- Runs along the starboard side of an underwater vehicle; it holds the side thruster and serves as a handle.
- Datum: the front arm's screw, x aft.
- Arms below at x = 0 and 483.7: M6 screws from above, each through a 12 mm sleeve that stands on the arm and must bear under the bar's top.
- Thruster outboard: two feet with M4 threads at x = 155.9 and 281.9, at the bar's mid-height. The threads face inboard, so the screws come from the hull's side.
- Loads: 216 N up at mid-span when the vehicle is lifted with a jolt; 10 N of thrust either way.
- Wet, handled with bare hands. Two a year.

Lifting decides the section. 216 N in the middle of 483.7 makes 26 N m. A stock box of 28.575 x 15.875 with 1.6 walls, laid flat, has a section modulus of 658 mm³, so it sees 40 MPa. It also gives a flat outer wall for the thruster's feet. Sawn 6061 box needs only drilling and deburring; since bare hands grip it, no sawn end or hole may keep a sharp edge.

At each arm the top wall has a 6.6 hole and the lower wall one of 12.1, which lets the sleeve reach the top. At each foot the outer wall has a 4.5 hole and the inner wall one of 9: the M4 screw's head passes through the inner wall and clamps the outer one alone, so the box isn't squeezed. The bar is 597 long and runs 49 past the front screw and 64 past the rear one. Three more 4.5 cross holes lie towards the rear. The middle one is at x = 473.9, where an M4 bolt through it clears the rear arm's sleeve by 1.9; with the hole 4 further aft, the bolt would run 2.1 into the sleeve.

The part in OpenSCAD (millimetres):

```openscad
// Starboard side bar. x counts aft from the middle of the hull, so the front arm's screw is at x = -225.9; y points outboard and z up, both from the middle of the section.

$fn = 96;
eps = 0.1;

FORE = -1;
AFT = 1;
STARBOARD = 1;
ENDS = [FORE, AFT];
CLEAR_4 = 4.5;  // ISO 273 clearance holes
CLEAR_6 = 6.6;
RING_X_FORE = -280;
RING_X_AFT = 312;
ARM_ANGLE = 22;
CLAMP_BOLT_Y = 114;
ROD_Y = 158;
ARM_Y = (CLAMP_BOLT_Y + ROD_Y) / 2;
BAR_W = 28.575;  // stock tube
BAR_H = 15.875;
BAR_ENDS = [-275, 322];
BAR_SPARE_HOLES = [214, 248, 305];  // a bolt through the middle spare hole clears the rear sleeve
BAR_Y = 270;
BAR_WALL = 1.6;
BAR_ACCESS_D = 9;
SLEEVE_HOLE = 12.1;
FEET = [12, 138];
SIDE_THRUSTER_X = -82;

side = STARBOARD;

// The x of an arm's middle line at a distance y from the centre plane.
function along_arm(end, y) =
    (end == FORE ? RING_X_FORE : RING_X_AFT) - end * (y - ARM_Y) * tan(ARM_ANGLE);

module tube() {
    translate([BAR_ENDS[0], 0, 0])
        rotate([90, 0, 90])
            linear_extrude(BAR_ENDS[1] - BAR_ENDS[0])
                difference() {
                    square([BAR_W, BAR_H], center = true);
                    square([BAR_W - 2 * BAR_WALL, BAR_H - 2 * BAR_WALL], center = true);
                }
}

module arm_holes() {
    for (end = ENDS)
        translate([along_arm(end, BAR_Y), 0, 0]) {
            cylinder(d = CLEAR_6, h = BAR_H + 2 * eps, center = true);
            // the sleeve enters through the bottom wall only
            translate([0, 0, -BAR_H / 2 - eps])
                cylinder(d = SLEEVE_HOLE, h = BAR_H / 2 + eps);
        }
}

module side_holes() {
    for (x = concat([for (f = FEET) SIDE_THRUSTER_X + f], BAR_SPARE_HOLES))
        translate([x, 0, 0])
            rotate([90, 0, 0])
                cylinder(d = CLEAR_4, h = BAR_W + 2 * eps, center = true);
}

// Screwdriver access through the inboard wall
module access_holes() {
    for (f = FEET)
        translate([SIDE_THRUSTER_X + f, -side * (BAR_W / 2 + eps), 0])
            rotate([-side * 90, 0, 0])
                cylinder(d = BAR_ACCESS_D, h = BAR_W / 2 + eps);
}

difference() {
    tube();
    arm_holes();
    side_holes();
    access_holes();
}
```
